This plate joins a wafer dryer's 316L bowl, 381 mm inside, to its door hinges. From the bowl's axis (x right, v up, mm), it takes M6 hinge screws at x 182.5, v 197, 165, -242 and -274; 22 mm buttons at x -178, v -199 and -252; a bumper's M4 at -190, -85; M4 clips at x -213, v -220, -75, 70 and x 192, v -210, -60, 90; a door switch's M3 screws at -149.4, 136.6 and -136.6, 149.4, its 9 mm grommet at -167, 119; an M5 gas elbow at 196, 187; and, at v -240, a door stay, 6 mm thick, sweeping x 12.5 to 61 between two lug tabs, 12 × 5 mm and 9.6 apart, at x 20. Also welded to the plate are, in front, a door-seal ring, 357 mm inside, whose 380.8 mm pilot stands in the main hole, and behind, the bowl's drain trough, which reaches x 125 and v -208, a 12 × 24 mm post at x 210 to 222, which stiffens it behind both hinges, and a 12 × 24 mm lug at x -222 to -210, v -205 to -95; post and lug are bolted to the dryer's frame. The bowl leans back 10°, toward its drain. The door covers x ±206, v -283 to 206, and can load its lower hinge with 1,400 N; rinse water wets the plate; 200 a year.

The plate is welded to a 316L bowl and gets wet, so it is 316L as well, electropolished. All its features are holes through a flat sheet, and a laser cuts them in one setting, which also keeps hinges, buttons and stay true to the bowl. Fourteen are then tapped, so the laser cuts these to tapping size, not to the thread's size as drawn: 5 mm for M6, 4.2 for M5, 3.3 for M4 and 2.5 for M3.

It is 5 mm thick, so that the M6 hinge screws find five turns of thread in the plate itself and need no nuts behind. How far it bends under the 1,400 N at the lower hinge is still to be tested.

The main hole is 381 mm, flush with the bowl's round wall. The seal ring stands 12 mm inside it, and the plate dams the front of the trough, but the bowl leans back, so water runs away from both to the drain. At 444 × 510 mm the plate reaches 16 mm past the door at each side, 9 mm above and 12 mm below, and so backs the gap round it.

The stay passes a slot 59 mm long and 9.6 mm high, which clears its sweep by 3.5 mm at the left and 7 mm at the right. A notch of 12.2 × 19.8 mm across it takes both lug tabs with 0.2 mm of play, which places them sideways for welding. It is open between them, so a 9.6 mm spacer must hold them apart until they are welded.

The model, in OpenSCAD:

```openscad
// Faceplate.

$fn = 96;

SIDES = [-1, 1];

function polar(r, angle, at = [0, 0]) = at + r * [cos(angle), sin(angle)];

WELD_PLAY = 0.2;
DOOR_HALF = 206;
DOOR_FOOT = 283;
HINGE_H = 50;
HINGE_SCREW_X = 182.5;
HINGE_SCREW_PITCH = 32;
HINGE_V = [DOOR_HALF - HINGE_H / 2, HINGE_H / 2 - DOOR_FOOT];
HINGE_SCREWS = [for (v = HINGE_V, s = SIDES) [HINGE_SCREW_X, v + s * HINGE_SCREW_PITCH / 2]];
PIN_X = 196;
GAS_WAY_V = 187;
STAY_X = 20;
STAY_V = -240;
STAY_GAP = 9.6;
STAY_WINDOW = [9, 68];
STAY_TAB = 12;
BUMPER = [-190, -85];
REED = [-143, 143];
REED_SCREWS = [-9, 9];  // along the door switch
REED_HOLE = -34;
BUSHING = polar(REED_HOLE, 45, REED);
FACE_CLIPS = [for (v = [-220, -75, 70]) [-213, v]];
SEAL_TUBE_CLIPS = [for (v = [-210, -60, 90]) [192, v]];
BUTTON_X = -178;
STOP_V = -199;
START_V = -252;
BUTTON_NECK = 22;
BORE = 381;
FACE_T = 5;
FACE_HALF = 222;
FACE_TOP = 215;
FACE_FOOT = 295;

module slab(x0, x1, y0, y1, radius) {
    offset(r = radius)
        offset(delta = -radius)
            translate([x0, y0])
                square([x1 - x0, y1 - y0]);
}

module bore(d, places = [[0, 0]]) {
    for (place = places)
        translate(place)
            circle(d = d);
}

translate([0, 0, -FACE_T])
    linear_extrude(height = FACE_T)
        difference() {
            slab(-FACE_HALF, FACE_HALF, -FACE_FOOT, FACE_TOP, 6);
            bore(BORE, $fn = 360);
            bore(BUTTON_NECK + 0.3, [[BUTTON_X, STOP_V], [BUTTON_X, START_V]]);  // IEC 60947-5-1
            bore(6, HINGE_SCREWS);
            bore(4, concat([BUMPER], FACE_CLIPS, SEAL_TUBE_CLIPS));
            bore(3, [for (u = REED_SCREWS) polar(u, 45, REED)]);
            bore(9, [BUSHING]);
            bore(5, [[PIN_X, GAS_WAY_V]]);
            slab(STAY_WINDOW[0], STAY_WINDOW[1], STAY_V - STAY_GAP / 2, STAY_V + STAY_GAP / 2, 2);
            translate([STAY_X, STAY_V])
                square([STAY_TAB + WELD_PLAY, STAY_GAP + 2 * FACE_T + WELD_PLAY], center = true);
        }
```
